- Couples a ball nut to the underside of a horizontal carriage.
- Datum: screw axis and the face under the nut's flange. The carriage's underside lies 87 mm above the axis.
- Nut: body 63 mm across, 55 long behind the flange; eight M8 screws on a 78 circle, 15 and 45 degrees to each side of the vertical, above and below the axis. It must be free to shift by 1 mm in all while it is aligned, before its screws are tightened.
- Carriage: four M10 screws from above, 15 and 45 mm behind the flange face, 31 to each side; two 10 mm dowels on the centre line at the same distances.
- An 8 mm gauge pin enters from one side at axis height, 13 mm behind the flange face, to set the slide's zero.
- Axial force 16 kN in normal motion, 20 kN at the drive's peak.
- 100 a year.

What loads this block is leverage: 20 kN acts 87 mm below the joint. Tipping about the block's end, with screws at 15 and 45 mm, puts 20 x 87 / 100 = 17 kN on each rear M10. Class 10.9 screws hold that, so a solid block milled from S355 will do, with no ribs or welds.

It is 100 mm wide, 60 mm long and 137 mm high. The 60 mm covers the nut's 55 mm body and puts the screw rows symmetrically, 15 mm from each end. The bore is 64 mm, which gives the nut its 1 mm of float; friction under the eight M8 screws holds it afterwards. Below the bore 18 mm of steel remains.

Two dowels on the centre line fix the block's direction. The gauge hole is reamed 12 mm deep in one flank. The lower corners are rounded to 12 mm.

The part in FreeCAD (millimetres):

```python
"""Nut housing. Hangs under the reach carriage; the nut's flange lies on z = 0. The screw's axis is z, and y points up."""

import math
import FreeCAD as App
import Part
from FreeCAD import Vector


def sin(degrees):
    return math.sin(math.radians(degrees))


def cos(degrees):
    return math.cos(math.radians(degrees))


REACH_Z = 750
PITCH = {3: 0.5, 4: 0.7, 5: 0.8, 6: 1, 8: 1.25, 10: 1.5, 12: 1.75, 16: 2}
DOWEL = 10
DOWEL_IN = 12
ZERO_PIN = 8  # the gauge pin that sets the slide's zero
LEAD_IN = 1
NUT_FLOAT = 1  # on the diameter
BLOCK_H = 100
CARRIAGE_T = 25
SCREW_Z = 538
REACH_NUT = (63, 70, 93, 70, 15, 78, 8, (-45, -15, 15, 45))  # DIN 69051-5, pattern 2: body, length, flange, across flats, flange thickness, bolt circle, screw, angles of the holes
HOUSING_X, HOUSING_W, HOUSING_BELOW, HOUSING_ZERO = (-83, -23), 100, 50, 13
HOUSING_SCREWS, HOUSING_DOWELS = [(x, y) for x in (-68, -38) for y in (-31, 31)], [(-68, 0), (-38, 0)]
X, Y, Z = Vector(1, 0, 0), Vector(0, 1, 0), Vector(0, 0, 1)


def hole(d, depth, origin, z=Z):
    return Part.makeCylinder(d / 2, depth, origin, -z)


def tapped(d, depth, origin, z=Z):
    """A blind thread, with its core hole three pitches deeper."""
    return [hole(d, depth, origin, z),
            hole(round(d - PITCH[d] + 0.01, 1), depth + 3 * PITCH[d], origin, z)]


def seat(d, depth, origin, z=Z, lead=LEAD_IN):
    """A bore with a lead-in."""
    return [hole(d, depth, origin, z),
            Part.makeCone(d / 2 + lead, d / 2, lead, origin, -z)]


def nut_holes(nut):
    return [(way * nut[5] / 2 * sin(a), way * nut[5] / 2 * cos(a)) for way in (1, -1) for a in nut[7]]


HOUSING_TOP, HOUSING_L = REACH_Z - BLOCK_H - CARRIAGE_T - SCREW_Z, HOUSING_X[1] - HOUSING_X[0]

p = Part.makeBox(HOUSING_W, HOUSING_BELOW + HOUSING_TOP, HOUSING_L, Vector(-HOUSING_W / 2, -HOUSING_BELOW, -HOUSING_L))
# the two lower corners, along the screw
p = p.makeFillet(12, [e for e in p.Edges
                      if abs(e.CenterOfMass.y + HOUSING_BELOW) < 0.01 and abs(e.CenterOfMass.z + HOUSING_L / 2) < 0.01])

cuts = seat(REACH_NUT[0] + NUT_FLOAT, HOUSING_L, Vector(0, 0, 0), lead=0.5)
for x, y in nut_holes(REACH_NUT):
    cuts += tapped(8, 18, Vector(x, y, 0))
cuts += seat(ZERO_PIN, 12, Vector(HOUSING_W / 2, 0, -HOUSING_ZERO), X, 0.5)
for x, y in HOUSING_SCREWS:
    cuts += tapped(10, 20, Vector(y, HOUSING_TOP, HOUSING_X[0] - x), Y)
for x, y in HOUSING_DOWELS:
    cuts += seat(DOWEL, DOWEL_IN + 3, Vector(y, HOUSING_TOP, HOUSING_X[0] - x), Y, 0.5)

for c in cuts:
    p = p.cut(c)

result = p
Part.show(result)
```
